Datum: the upright steering axis, at the height of the propeller's axis. Sizes in mm.
- Holds one steered outdrive behind a boat's transom.
- Forward: two cheeks 18 apart, with 8 mm fitted bolts at 114.5 ahead, 166.2 up and at 89.5 ahead, 164.9 up.
- The leg's 22 mm stem turns in two flanged bushes: seat 25, length 15, flange 32 × 1.5.
- A tiller turns just above, its underside 207.5 up. An 8 mm stop pin must stand up into its slot, 25 ahead of the axis.
- Room: the transom is 130 ahead. A deck lip covers all that lies more than 108 ahead; stay below 188 up there. Stay above 80 up at the stem.
- Loads at the datum's height: 140 N thrust, 800 N aft when aground.
- Spray, brackish water, which at rest stands just over 100 up, and about 130 up when the boat is fully laden. 120 a year.

The load acts far below the bolts, so bush spacing and the arm's depth matter most. I mill the frame from 6061-T6 and anodise it. A thick coating would spoil the fitted holes.

- **Head:** 36 square, running from 95 to 206 up, which puts the bushes' middles 99 apart. At 800 N the lower bush carries 800 × 200 ÷ 99 = 1.6 kN. A shorter head would raise that. The wall round the 25 seats is 5.5.
- **Arm:** 18 thick to fill the cheeks and 55 deep. Two windows lighten it. The strip under them, 7 × 18, carries 3.6 kN when aground, or 29 MPa.
- **Nose:** stepped down to 184 up from 104 ahead, so it passes under the deck's lip.
- **Stop pin:** a 7.98 hole, 11 deep, holds the dowel by press fit.
- **Bolt holes:** reamed to 8, so they carry load by bearing and fix the leg's trim.

The part in CadQuery (millimetres):

```python
"""Frame. x runs aft from the steering axis, but TRANSOM_X and STEM_X count from the bow; z = 0 lies 62 below the brief's datum."""

import math
import cadquery as cq

LENGTH = 1800
HULL_WALL = 3.5
DECK_WALL = 2.7
MARGIN_Z = 263
FLANGE_Z = MARGIN_Z - DECK_WALL
OVERHANG = 21
TRANSOM_X, TRANSOM_DRAFT = LENGTH - OVERHANG, 3


def on_transom(z):
    return TRANSOM_X - (FLANGE_Z - HULL_WALL - z) * math.tan(math.radians(TRANSOM_DRAFT))


STEM_X = 1908
ANGLE_Z = 229
FRAME_BOLTS = (16, 41)
FITTED_BOLT = (8, 30)
FRAME_LOW, FRAME_TOP, FRAME_NOSE_TOP, FRAME_WEB, FRAME_HEAD = 213, 268, 246, 18, 36
FRAME_NOSE, FRAME_STEP, HEAD_CHAMFER, LEAD_IN = -124, -104, 3, 0.3
FRAME_FOOT = 157  # the head runs on down into the water, so that its bushes' middles lie 99 apart
FRAME_WINDOWS, WINDOW_LOW, WINDOW_TOP, WINDOW_R = ((-78, -66), (-53, -21)), 220, 252, 4.5
STEM_BUSH = (22, 25, 15, 32, 1.5)  # bore, seat, length, flange, flange's thickness
STOP_R = 25
STOP_PIN_HOLE = (7.98, 11)


def transom_place(y, z):
    """On the transom's outside, with x pointing out of it."""
    return cq.Location((on_transom(z), y, z), (0, TRANSOM_DRAFT, 0))


FRAME_HOLES = [
    (p[0] - STEM_X, p[2])
    for p in ((transom_place(0, ANGLE_Z) * cq.Location((x, 0, 0))).toTuple()[0] for x in FRAME_BOLTS)
]


def frame_side():
    half = FRAME_HEAD / 2

    def at(*corners):
        return lambda e: (round(e.Center().x, 3), round(e.Center().z, 3)) in corners

    side = (
        cq.Workplane("XZ")
        .polyline([
            (FRAME_NOSE, FRAME_LOW),
            (-half, FRAME_LOW),
            (-half, FRAME_FOOT),
            (half, FRAME_FOOT),
            (half, FRAME_TOP),
            (FRAME_STEP, FRAME_TOP),
            (FRAME_STEP, FRAME_NOSE_TOP),
            (FRAME_NOSE, FRAME_NOSE_TOP),
        ])
        .close()
        .extrude(FRAME_WEB / 2, both=True)
    )
    side = side.edges("|Y").filter(at((FRAME_STEP, FRAME_NOSE_TOP), (-half, FRAME_LOW))).fillet(6.5)
    side = (
        side.edges("|Y")
        .filter(at((FRAME_NOSE, FRAME_LOW), (FRAME_NOSE, FRAME_NOSE_TOP), (FRAME_STEP, FRAME_TOP)))
        .fillet(3)
    )
    for start, end in FRAME_WINDOWS:
        window = (
            cq.Workplane("XY")
            .box(end - start, 2 * FRAME_WEB, WINDOW_TOP - WINDOW_LOW)
            .edges("|Y")
            .fillet(WINDOW_R)
            .translate(((start + end) / 2, 0, (WINDOW_LOW + WINDOW_TOP) / 2))
        )
        side = side.cut(window)
    bolts = cq.Workplane("XZ").pushPoints(FRAME_HOLES).circle(FITTED_BOLT[0] / 2).extrude(FRAME_WEB, both=True)  # H7
    return side.cut(bolts)


head = (
    cq.Workplane("XY", origin=(0, 0, FRAME_FOOT))
    .rect(FRAME_HEAD, FRAME_HEAD)
    .extrude(FRAME_TOP - FRAME_FOOT)
    .edges("|Z")
    .chamfer(HEAD_CHAMFER)
)
seat = cq.Workplane("XY", origin=(0, 0, FRAME_FOOT)).circle(STEM_BUSH[1] / 2).extrude(FRAME_TOP - FRAME_FOOT)
stop_pin = cq.Workplane("XY", origin=(-STOP_R, 0, FRAME_TOP)).circle(STOP_PIN_HOLE[0] / 2).extrude(-STOP_PIN_HOLE[1])

frame = frame_side().union(head).cut(seat).cut(stop_pin)
frame = frame.faces("<Z or >Z").edges("%CIRCLE").chamfer(LEAD_IN)

result = frame
```
